We sort brackets by height. Lying flat they are 17 mm wide and 14 high, and must slide outward under a rail. On their side they are 14 wide and 17 high; the rail stops them, and they must then fall into the pan below. You design the plate they land on.

Circles are centred on (−6.4, 7.7) from the bowl's axis. Angles are anticlockwise from +x, heights from the bench. Feed is clockwise.

- Next lane outward: inner edge at radius 244.7, from −38° to −104°. It falls outward at 21°, is 326.4 high at −38° and drops 9 a turn.
- Rail: lower edge 341 high, inner face near radius 249 from −53° to −96°.
- Brackets drop from a ledge that ends at −42.5°, radius 241.
- Upright 304 supports stand below, near −35° and −68°.

The plate shakes sideways about ±0.5 mm at 95 Hz. 120 needed yearly.

Flat brackets have to slide from this plate to the next lane without a catch. So it continues that lane's surface inward: the same 21° bank, the same fall along the feed, and a joint that steps down only 0.1 mm.

The rail's edge is 16 mm above the surface, measured square to it. A bracket on its side leans against the rail with its foot about 1 mm short of the joint, wholly on this plate. I therefore end the plate at −75°, while the rail and the outer lane run on. There the tall bracket loses all its support and drops into the pan. A flat one has already slid out.

At 25 mm wide the plate takes a 17 mm bracket with 8 mm to spare. It starts at −25°, ahead of the ledge's end.

It is 304 strip, 1.9 mm thick, rolled on edge to the banked curve and TIG welded to its supports.

The model, in CadQuery:

```python
"""Gauge plate. Low parts slide down it under the guide rail; one that has landed on its side is carried to its end and falls into the pan.

The z axis runs through the circles' centre. The plate is drawn starting on +x, with its upper outer edge there at z = 0;
in place it is turned to start at -25 degrees, and that edge lies 326.8 above the bench.
"""

import math
import cadquery as cq

SHEET = 1.9
ROOT_GAP = 0.05
GAUGE_W, GAUGE_ANGLES = 25, (-25, -75)  # about the circles' centre; it carries the next lane's cone inward
FENCE_R = 278
OUTER_TRACK_W, OUTER_TRACK_BANK, OUTER_TRACK_PITCH = 29, 21, -9
LIP_W, LIP_BANK = 6, -65


def inner(r, width, bank):
    """The inner radius of a strip that falls outward by its bank."""
    return r - width * math.cos(math.radians(bank))


LIP_RISE = -math.sin(math.radians(LIP_BANK))
LIP_R = FENCE_R - SHEET - ROOT_GAP - SHEET * LIP_RISE
OUTER_TRACK_R = inner(LIP_R, LIP_W, LIP_BANK)
GAUGE_R = inner(OUTER_TRACK_R, OUTER_TRACK_W, OUTER_TRACK_BANK) - ROOT_GAP

# The strip runs clockwise from the x axis and falls by the pitch
sweep_angle = GAUGE_ANGLES[0] - GAUGE_ANGLES[1]
pitch = abs(OUTER_TRACK_PITCH)
path_r = (GAUGE_R + inner(GAUGE_R, GAUGE_W, OUTER_TRACK_BANK)) / 2
path = cq.Wire.makeHelix(pitch, pitch * sweep_angle / 360, path_r).rotate(
    cq.Vector(0, 0, 0), cq.Vector(1, 0, 0), 180
)

result = (
    cq.Workplane("XZ", origin=(GAUGE_R, 0, 0))
    .transformed(rotate=(0, 0, -OUTER_TRACK_BANK))
    .moveTo(-GAUGE_W / 2, -SHEET / 2)
    .rect(GAUGE_W, SHEET)
    .sweep(path, isFrenet=True)
)
```
